Chassis of a 9.3 kg robotic mower; it carries every unit and keeps splashes (IPX4) off the electronics. 30,000 a year. Datum: lawn under the rear axle's middle; x left, y rear, z up.

- Room: x ±140, y −395 to 125; flat lid at z=150 on 4.5 sponge cord, screws (±40,−385), (±111,−366), (±130,−270/−165/−60/60), (±60,115).
- Drives: axis y=0, z=113; Ø50 spigots at x=±131, screws ±28 × ±22.
- Cutter (0,−192): Ø72 cup, 82×7 wiper at z=91.5, Ø6 rods x=±48.5 from z=91, tower feet (±40,±54) from it, z=105.
- Caster bushes Ø12×10: (±83,−334), z=92 and 115.
- Bumper, 80 N: 3.5 plate sliding 10 under z=92 at (0,−360), (±110,−262/−150); springs end (±16,−342), z=86.5; magnet (0,−336), top 96.6.
- Battery 116×42×70 at (0,59), z=60.8; socket (−48,70); hatch inserts (0/±54,27/91), z=58.
- Switch (−92,60); front socket 34×14, z=124.
- Main board z=145: screws (±82,−97), (±40,50); rests (±76,−44), (±74,30), (±22,−73).
- Other boards: (±37,−312/−264) z=112; (±10,−336), (−88/−68,−275) z=102; (69/103,−245) z=132; (±68/±98,−334) z=143.
- Leads along x=±93, −101, 110.

One open box does the work of frame and housing, so nothing between wheels, casters and cutter has to be aligned. I mould it in PP-GF30, stiff and indifferent to water, with walls of 3.5.

The floor lies at 92 in front, where cutter and bumper need the room below. Behind y = −84 it drops to 58, which lets the battery bay open downward under its own roof. The bay is closed off from the electronics.

- The rim has a groove 4.5 wide and 3 deep, which squeezes the cord by a third.
- Tall screw posts are cored from below to avoid sink marks. A 2 mm web between core and screw hole keeps them watertight.
- Collars round wiper, rods and caster bushes rise from the floor, and ribs brace the caster tubes.
- Five Ø7 bosses carry and stop the bumper. One alone under 80 N sees about 5 MPa.
- Slides form the two drive ports and the front socket's hole; all else draws vertically.

The model, in CadQuery:

```python
"""Tub."""

import math
import cadquery as cq


def both(places):
    """The places, and their mirror images on the right side."""
    return [(side * p[0], *p[1:]) for p in places for side in ((1, -1) if p[0] else (1,))]


def oblong(x0, x1, y0, y1, r=0):
    return [(x0, y0, r), (x1, y0, r), (x1, y1, r), (x0, y1, r)]


def centred(width, length, r=0, x=0, y=0):
    return oblong(x - width / 2, x + width / 2, y - length / 2, y + length / 2, r)


AXLE_Z = 113
CUTTER_Y = -192
CASTER_X = 83
CASTER_Y = -334
BUMP = 10
WALL = 2.5
TUB_WALL = 3.5
DRAFT = 1
BIG, SMALL, TINY = 3.9, 2.9, 2.2  # thread-forming screws
PILOT = {BIG: 3.1, SMALL: 2.3, TINY: 1.75}
BOSS = {BIG: 8, SMALL: 6, TINY: 4.6}
LEAD_IN = 0.6  # chamfer at the mouth of a seat
TUB_COVE = TUB_WALL / 2
TUB = [(-120, -375, 55), (120, -375, 55), (120, 105, 20), (-120, 105, 20)]
TUB_FLOOR, TUB_WELL, TUB_STEP_Y, TUB_RIM = 92, 58, -84, 150
GROOVE_W = 4.5
GROOVE_DEPTH = 3
LID_SCREWS = both([(40, -385), (111, -366), (130, -270), (130, -165), (130, -60), (130, 60), (60, 115)])
TOP_SOCKET = (34, 14, 2)
TOP_SOCKET_Z = 124
GEARBOX_FACE = 131
MOUNT_BORE = 50
MOUNT_HOLES = [(a * 28, b * 22) for a in (1, -1) for b in (1, -1)]
CUP_D = 72
ROD_X = 48.5
ROD_D = 6
ROD_Z = 91
WIPER_D = 82
WIPER_Z = 91.5
ROD_SOCKET = 10
WIPER_GRIP = 0.5
TOWER_FOOT = 105
TOWER_FEET = [(a * 40, b * 54) for a in (1, -1) for b in (1, -1)]
BUSH_D = 12
BUSH_L = 10
CASTER_TUBE_TOP = 115
TONGUE_TOP, TONGUE_T, GUIDE_D = TUB_FLOOR - 0.3, 3.5, 7
GUIDES = both([(0, -360), (110, -262), (110, -150)])
BUMP_SPRINGS, BUMP_SPRING_Z, BUMP_MAGNET = both([(16, -372)]), 86.5, (0, -336)
BUMP_MAGNET_TOP, BUMP_SEAT, BUMP_FIN = 96.6, 30, (3.4, 5)  # a spring's fitted length; the tub's fin behind it
BATTERY = (116, 42, 70)
BAY_Y = 59
BAY_ROOF = 133
HATCH_SCREWS = both([(x, BAY_Y + y) for x in (0, 54) for y in (-32, 32)])
SOCKET = (-48, 70)
BAY = centred(BATTERY[0] + 6, BATTERY[1] + 4.5, 4, 0, BAY_Y)
MAIN_SWITCH = (-92, 60)
MAIN_Z = 145
MAIN_HOLES = both([(82, -97), (40, 50)])
MAIN_RESTS = both([(76, -44), (74, 30), (22, -73)])
VISION_Y = -288
VISION_Z = 112
VISION_HOLES = [(a * 37, b * 24) for a in (1, -1) for b in (1, -1)]
HALL_HOLES = both([(10, 0)])
LIFT_HOLES = both([(15, 0)])
LIFT_Z = 143
GPS, GPS_HOLES, BOUNDARY, HALL_Z = (86, -245, 132), both([(17, 0)]), (-78, -275), TUB_FLOOR + 10
CABLE_LANE = 93
TOP_LANE = 110
CHARGE_LANE = 101
COMBS = (CUTTER_Y - 22, CUTTER_Y + 22, CUTTER_Y + 68)
LANE_Z = (110, 117, 123)  # combs on the floor's ribs hold the leads at these heights


def tan(degrees):
    return math.tan(math.radians(degrees))


def polar(r, degrees, x=0, y=0):
    return x + r * math.cos(math.radians(degrees)), y + r * math.sin(math.radians(degrees))


def together(parts):
    """All the parts on one stack."""
    stack = cq.Workplane()
    for part in parts:
        stack.add(part)
    return stack


def outline(corners, grow=0.0):
    """A rectangle through corners (x, y, radius), anticlockwise from the lowest, moved out all round by grow."""
    ways = [(1, 0), (0, 1), (-1, 0), (0, -1)]
    path = cq.Workplane("XY")
    for k, (x, y, r) in enumerate(corners):
        (ax, ay), (bx, by) = ways[k - 1], ways[k]
        x, y = x + grow * (ay + by), y - grow * (ax + bx)
        r = max(r + grow, 0.3) if r else 0
        start = (x - r * ax, y - r * ay)
        path = path.lineTo(*start) if k else path.moveTo(*start)
        if r:
            sag = r * (1 - math.sqrt(0.5))
            path = path.threePointArc((x + sag * (bx - ax), y + sag * (by - ay)), (x + r * bx, y + r * by))
    return path.close()


def block(corners, z0, z1, draft=DRAFT, grow=0.0):
    """The outline at z0, drawn to z1 and narrowing by the draft on the way."""
    solid = outline(corners, grow).extrude(abs(z1 - z0), taper=draft)
    if z1 < z0:
        solid = solid.mirror("XY")
    return solid.translate((0, 0, z0))


def across(points, x0, x1):
    """A side outline (y, z), drawn from x0 to x1."""
    return cq.Workplane("YZ", origin=(x0, 0, 0)).polyline(points).close().extrude(x1 - x0)


def peg(x, y, z0, z1, d, draft=0):
    """A round of diameter d at z0 that widens by the draft toward z1."""
    foot, way, height = cq.Vector(x, y, z0), cq.Vector(0, 0, z1 - z0), abs(z1 - z0)
    if draft:
        return cq.Solid.makeCone(d / 2, d / 2 + height * tan(draft), height, foot, way)
    return cq.Solid.makeCylinder(d / 2, height, foot, way)


def funnel(corners, z0, z1, draft, grow=0.0):
    """The outline at z0, drawn to z1 and widening by the draft on the way."""
    return block(corners, z1, z0, draft, grow + abs(z1 - z0) * tan(draft))


def lead_in(x, y, z, d, size=LEAD_IN):
    """The chamfer of a bore whose mouth at z looks up."""
    return peg(x, y, z - (size + 0.1), z, d - 0.2, 45)


def rib(a, b, z0, z1, t=1.6):
    """A rib from a to b, t thick at its root z0."""
    length, angle = math.dist(a, b), math.degrees(math.atan2(b[1] - a[1], b[0] - a[0]))
    bar = block(oblong(0, length, -t / 2, t / 2), z0, z1, 0.6)
    return bar.rotate((0, 0, 0), (0, 0, 1), angle).translate((a[0], a[1], 0))


def tub_body(under=0.0):
    step = across(
        [
            (-400, 40),
            (TUB_STEP_Y + under + 1, 40),
            (TUB_STEP_Y + under - 0.8, TUB_FLOOR + under),
            (-400, TUB_FLOOR + under),
        ],
        -150,
        150,
    )
    step = step.edges(">(0,1,1)").fillet(4 + under)
    return (
        block(TUB, TUB_RIM, TUB_WELL + under, DRAFT, -under)
        .cut(step)
        .edges()
        .filter(
            lambda e: (e.BoundingBox().zmax < TUB_RIM - 1 and abs(e.Center().x) > 1)
            or e.Center().z < TUB_WELL + under + 0.1
        )
        .fillet(TUB_COVE + TUB_WALL - under)
    )


def post(x, y, root, top, size):
    """A screw post that is cored from its root, with a blind hole in its top: the post, and what is cut from it."""
    depth = min(3 * size + 0.3 * (size == SMALL), top - root - 1.4)
    cores = [peg(x, y, top - depth, top, PILOT[size])]
    if top - root > depth + 8:
        cores.append(peg(x, y, top - depth - 2, root, BOSS[size] - 2.9, 2))
    return peg(x, y, top, root + 1, BOSS[size], 2), cores


def rest(x, y, root, top):
    """A cored post that something bears on: the post, and what is cut from it."""
    return peg(x, y, top, root + 1, 6, 2), [peg(x, y, top - WALL, root, 3, 2)]


def comb(side, y):
    """Stands on a floor rib; its slots grip the leads."""
    slots = [
        (CABLE_LANE, 2.6, LANE_Z[0] - 1.5),
        (CHARGE_LANE, 1.6, LANE_Z[2] - 4) if side < 0 else (TOP_LANE, 4, LANE_Z[2] - 4),
    ]
    plate = rib((side * (CABLE_LANE - 6), y), (side * (slots[1][0] + 4.5), y), TUB_FLOOR + 2, LANE_Z[2] + 4, 2.6)
    return plate.cut(together([funnel(centred(width, 6, 0, side * x, y), low, 130, 0.55) for x, width, low in slots]))


def bay(grow=0.0):
    return block(BAY, TUB_WELL + bool(grow), BAY_ROOF + grow, DRAFT, grow)


def battery_guides():
    """Ribs in the bay that close in on the pack toward its top."""
    fins = [
        block(centred(*size, 0, x, BAY_Y), BAY_ROOF + 1, BAY_ROOF - 45, 0.5)
        for x, size in ((0, (BATTERY[0] + 22, 2)), (-25, (2, 60)), (25, (2, 60)))
    ]
    room = funnel(centred(*BATTERY[:2], 0, 0, BAY_Y), BAY_ROOF + 2, TUB_WELL, 0.5, 0.3)
    return together([fin.cut(room) for fin in fins])


def tunnel(grow):
    """The room over the bumper's magnet."""
    room = oblong(-5.6, 5.6, BUMP_MAGNET[1] - 5.6, BUMP_MAGNET[1] + BUMP + 5.6, 4)
    return funnel(room, BUMP_MAGNET_TOP + 0.7 + grow, TUB_FLOOR + bool(grow), DRAFT, grow)


def caster_bore():
    """The bush seats of a caster tube, and the bore between them."""
    seat = BUSH_D / 2 - 0.04
    profile = [
        (0, TUB_FLOOR),
        (seat + LEAD_IN, TUB_FLOOR),
        (seat, TUB_FLOOR + LEAD_IN),
        (seat, TUB_FLOOR + BUSH_L),
        (5, TUB_FLOOR + BUSH_L),
        (5.25, CASTER_TUBE_TOP - BUSH_L),
        (seat, CASTER_TUBE_TOP - BUSH_L),
        (seat, CASTER_TUBE_TOP - LEAD_IN),
        (seat + LEAD_IN, CASTER_TUBE_TOP),
        (0, CASTER_TUBE_TOP),
    ]
    return cq.Workplane("XZ").polyline(profile).close().revolve(360, (0, 0, 0), (0, 1, 0))


def spring_fin():
    """The fin behind a bumper spring."""
    fin = across(
        [
            (0, TUB_FLOOR + 1),
            (0.1, BUMP_SPRING_Z - 4.2),
            (2, BUMP_SPRING_Z - 6.5),
            (BUMP_FIN[1] - 0.2, BUMP_SPRING_Z - 6.5),
            (BUMP_FIN[1], TUB_FLOOR + 1),
        ],
        -3,
        3,
    )
    return fin.intersect(block(centred(BUMP_FIN[0], 20), TUB_FLOOR + 1, 75, 0.6))


def make_plain_tub():
    floor, groove_floor, guide_end = TUB_FLOOR + TUB_WALL, TUB_RIM - GROOVE_DEPTH, TONGUE_TOP - TONGUE_T - 0.2
    casters = both([(CASTER_X, CASTER_Y)])
    posts = [post(x, y + CUTTER_Y, TUB_FLOOR, TOWER_FOOT, BIG) for x, y in TOWER_FEET]
    posts += [post(x, y, TUB_FLOOR if y < TUB_STEP_Y else BAY_ROOF, MAIN_Z, SMALL) for x, y in MAIN_HOLES]
    posts += [post(x, y + VISION_Y, TUB_FLOOR, VISION_Z, SMALL) for x, y in VISION_HOLES]
    posts += [post(x + dx, y, TUB_FLOOR, HALL_Z, SMALL) for x, y in (BUMP_MAGNET, BOUNDARY) for dx, _ in HALL_HOLES]
    posts += [post(GPS[0] + dx, GPS[1], TUB_FLOOR, GPS[2], SMALL) for dx, _ in GPS_HOLES]
    posts += [post(x + dx, y, TUB_FLOOR, LIFT_Z, SMALL) for x, y in casters for dx, _ in LIFT_HOLES]
    posts += [rest(x, y, TUB_WELL, MAIN_Z) for x, y in MAIN_RESTS]

    tub = tub_body().union(together([
        block(TUB, TUB_RIM, groove_floor - WALL, DRAFT, GROOVE_W + WALL),
        *[peg(x, y, TUB_RIM - 13, TUB_RIM, BOSS[BIG], DRAFT) for x, y in LID_SCREWS],
    ]))
    groove = block(TUB, groove_floor, TUB_RIM, 0, GROOVE_W).cut(block(TUB, groove_floor, TUB_RIM, 0))
    tub = tub.cut(together([tub_body(TUB_WALL), groove]))
    tub = tub.union(together([
        bay(WALL),
        tunnel(2.2),
        *[comb(side, y) for side in (1, -1) for y in COMBS],
        *[p for p, _ in posts],
        *[peg(x, y, TUB_WELL + 11, TUB_WELL + 1, 10, DRAFT) for x, y in HATCH_SCREWS],
    ]))

    # Cutter collar, rod sockets, caster tubes with their ribs, floor ribs
    tub = tub.union(together([
        peg(0, CUTTER_Y, WIPER_Z + 7, TUB_FLOOR + 1, WIPER_D + 5, DRAFT),
        peg(0, CUTTER_Y, WIPER_Z - WALL, TUB_FLOOR + 1, WIPER_D + 4, DRAFT),
        *[
            peg(x, CUTTER_Y, z, TUB_FLOOR + 1, ROD_D + 5.6, DRAFT)
            for x in (ROD_X, -ROD_X)
            for z in (ROD_Z + ROD_SOCKET, ROD_Z - WALL)
        ],
        *[peg(x, y, CASTER_TUBE_TOP, TUB_FLOOR + 1, BUSH_D + 4.6, 0.6) for x, y in casters],
    ]))
    tub = tub.union(together([
        *[
            rib(polar(7, a, x, y), polar(24, a, x, y), floor - 1, floor + 10, 2)
            for x, y in casters
            for a in (45, 135, 225, 315)
        ],
        *[rib((side * 58, y), (side * 117.6, y), floor - 1, floor + 9, 2.2) for side in (1, -1) for y in COMBS],
        *[
            rib((x, TUB_STEP_Y + 2.5), (x, BAY_Y - 24), TUB_WELL + 1, TUB_WELL + 20, 2.4)
            for x in (-44, -12, 12, 44)
        ],
    ]))

    # Guides and spring seats for the bumper
    fin = spring_fin()
    tub = tub.union(together([
        *[peg(x, y, guide_end, TUB_FLOOR + 1, GUIDE_D) for x, y in GUIDES],
        *[peg(x, y, TUB_FLOOR + 10, TUB_FLOOR + 1, BOSS[BIG], DRAFT) for x, y in GUIDES],
        *[fin.translate((x, y + BUMP_SEAT, 0)) for x, y in BUMP_SPRINGS],
    ]))

    bore = caster_bore()
    return tub.cut(together([
        bay().cut(battery_guides()),
        block(centred(16.3, 8.3, 0, *SOCKET), BAY_ROOF - 1, BAY_ROOF + 4, 0),
        tunnel(0),
        *[core for _, cores in posts for core in cores],
        *[peg(x, y, TUB_RIM - 11.3, TUB_RIM, PILOT[BIG]) for x, y in LID_SCREWS],
        *[peg(x, y, TUB_WELL, TUB_WELL + 9, 5) for x, y in HATCH_SCREWS],
        *[peg(x, y, guide_end, TUB_FLOOR + 9, PILOT[BIG]) for x, y in GUIDES],
        peg(0, CUTTER_Y, WIPER_Z, WIPER_Z + 8, WIPER_D - WIPER_GRIP),
        peg(0, CUTTER_Y, 80, WIPER_Z + 1, CUP_D + 4),
        lead_in(0, CUTTER_Y, WIPER_Z + 7, WIPER_D - WIPER_GRIP),
        *[peg(x, CUTTER_Y, ROD_Z, ROD_Z + ROD_SOCKET, ROD_D + 0.1, 0.55) for x in (ROD_X, -ROD_X)],
        *[lead_in(x, CUTTER_Y, ROD_Z + ROD_SOCKET, ROD_D + 0.3, 1) for x in (ROD_X, -ROD_X)],
        *[bore.translate((x, y, 0)) for x, y in casters],
        block(centred(12.9, 19.2, 0, *MAIN_SWITCH), TUB_WELL, TUB_WELL + TUB_WALL, 0),
        block(centred(19, 25, 2, *MAIN_SWITCH), TUB_WELL + WALL, TUB_WELL + TUB_WALL, 0),
    ]))


def axle(side):
    """Where a drive unit lies: its z runs outward along the axle, and its y is up."""
    return cq.Plane(origin=(0, 0, AXLE_Z), xDir=(0, side, 0), normal=(side, 0, 0)).location


def tub_port():
    """The collar and bosses on the tub's side for a motor mount, and what is bored out of them."""
    wall = TUB[1][0] - 1.8
    seats = [
        peg(0, 0, GEARBOX_FACE, wall, MOUNT_BORE + 7, DRAFT),
        *[peg(x, y, GEARBOX_FACE, wall, BOSS[BIG], DRAFT) for x, y in MOUNT_HOLES],
    ]
    bores = [
        peg(0, 0, wall - 4, GEARBOX_FACE, MOUNT_BORE - 0.1, 0.6),
        peg(0, 0, GEARBOX_FACE - 3, GEARBOX_FACE, MOUNT_BORE + 2.8),
        lead_in(0, 0, GEARBOX_FACE, MOUNT_BORE + 2.8),
        *[peg(x, y, GEARBOX_FACE - 11, GEARBOX_FACE, PILOT[BIG]) for x, y in MOUNT_HOLES],
    ]
    return seats, bores


def top_socket_hole():
    """Through the tub's front wall, widening outward."""
    return (
        funnel(centred(*TOP_SOCKET), -TUB_WALL - 1, 50, DRAFT, 0.1)
        .rotate((0, 0, 0), (1, 0, 0), 90)
        .translate((0, TUB[0][1] + (TUB_RIM - TOP_SOCKET_Z) * tan(DRAFT), TOP_SOCKET_Z))
    )


seats, bores = tub_port()
tub = make_plain_tub()
tub = tub.union(together([seat.moved(axle(side)) for side in (1, -1) for seat in seats]))
tub = tub.cut(together([*[bore.moved(axle(side)) for side in (1, -1) for bore in bores], top_socket_hole()]))

result = tub
```
